- Window at the tail of a small drone. It passes the light of status LEDs to a pilot standing behind.
- Datum: centre plane x = 0, rearmost face of the body y = 0 with y forward, ground z = 0; mm.
- Opening: 36.4 wide, z 18.6 to 28.2, corners 1.2. The upper body shell closes it above z 20, the lower shell below. The walls are 1.5 and 1.4 thick.
- The tail is flat to x = ±13.3, then runs forward at 27.7° on each side. Above z 20 these faces lean inward by 2°. The lens continues this surface.
- Ribs of the upper shell stand 3.2 in front of the rear face, at x = ±10.2 to ±11.4. The LED board's face is at y = 6.1.
- It goes in from below before the lower shell is fitted. It must not fall out or rattle in flight.
- Dry outdoor use; 50,000 a year.

The two shells meet across the opening, so they can trap the lens without glue or screws, though not keep it still. Its body fills the opening with at least 0.1 mm of gap all round and follows the three faces of the tail.

Behind the wall a flange reaches 1.6 mm further at each side and 1.2 mm above and below, so the lens cannot leave rearward. The lens is 3 mm thick in all, which leaves 0.2 mm to the ribs that back it. The flange is 1.15 mm thick and stands free of the upper shell's wall, by 0.35 mm at z 20 but, as the wall leans, by only 0.03 mm at its top edge. There the lens can still give way 0.1 mm toward the ribs, so it never holds the shells apart.

Left loose, the lens would rattle in flight: it has 0.2 mm of play sideways and in height, and up to 0.5 mm fore and aft. Before the LED board and the lower shell go in, a 2 mm wide bead of neutral-cure silicone therefore joins its front face to the outer side of each rib, from z 21 to 27. A dab at the rib's lower end alone would let the top edge nod through its 0.13 mm of play. The silicone is an alkoxy grade, as oxime grades can craze polycarbonate, and needs a day to cure before the first flight.

Polycarbonate is clear and takes knocks at an exposed corner of the aircraft. Injection moulding forms the bent faces and the flange in one shot. The mould parts through the flange and draws the lens off rearward, so its parting line stays hidden.

The model, in CadQuery:

```python
"""Tail lens. x and z are the brief's, but the rearmost face of the body is at y = -122."""

import math
import cadquery as cq

WALL = 1.5
FLANK_DRAFT = 2
Z_SEAM = 20
DECK_X = 27.6
TAIL_Y = -122
TAIL_X, TAIL_R = 13.3, 1
DECK_Y = -114.5
LENS_X, LENS_Z, LENS_T = 18.2, (18.6, 28.2), 3


def flank(z):
    """How far the upper shell's leaning faces have drawn in at height z."""
    return (z - Z_SEAM) * math.tan(math.radians(FLANK_DRAFT))


def tail(inset=0):
    """The plan of the body's tail, with its rear faces drawn in by inset."""
    turn = math.atan2(DECK_Y - TAIL_Y, DECK_X - TAIL_X)
    x, y = TAIL_X - inset * math.tan(turn / 2), TAIL_Y + inset
    deck_y = DECK_Y + inset / math.cos(turn)
    corners = [(-x, y), (x, y), (DECK_X, deck_y), (DECK_X, -100), (-DECK_X, -100), (-DECK_X, deck_y), (-x, y)]
    return cq.Sketch().polygon(corners).vertices("<Y").fillet(max(TAIL_R - inset, 0.3))


def slab(inset, z0, z1):
    return cq.Workplane("XY", origin=(0, 0, z0)).placeSketch(tail(inset)).extrude(z1 - z0)


def window(half_width, z0, z1):
    """A rounded rectangle (x, z) extruded along y through the tail."""
    return (
        cq.Workplane("XZ", origin=(0, -110, (z0 + z1) / 2))
        .rect(2 * half_width, z1 - z0)
        .extrude(-110 - (TAIL_Y - 1))
        .edges("|Y")
        .fillet(1.2)
    )


low, high = LENS_Z[0] + 0.1, LENS_Z[1] - 0.1

lens = (
    cq.Workplane("XY", origin=(0, 0, low))
    .placeSketch(tail(), tail(flank(high)).moved(cq.Location(cq.Vector(0, 0, high - low))))
    .loft(ruled=True)
    .intersect(window(LENS_X - 0.1, low, high))
)
flange = slab(WALL + 0.35, low - 2, high + 2).intersect(window(LENS_X + 1.5, low - 1.2, high + 1.2))

# silicone joins this front face to the ribs
result = lens.union(flange).cut(slab(LENS_T, low - 2, high + 2))
```
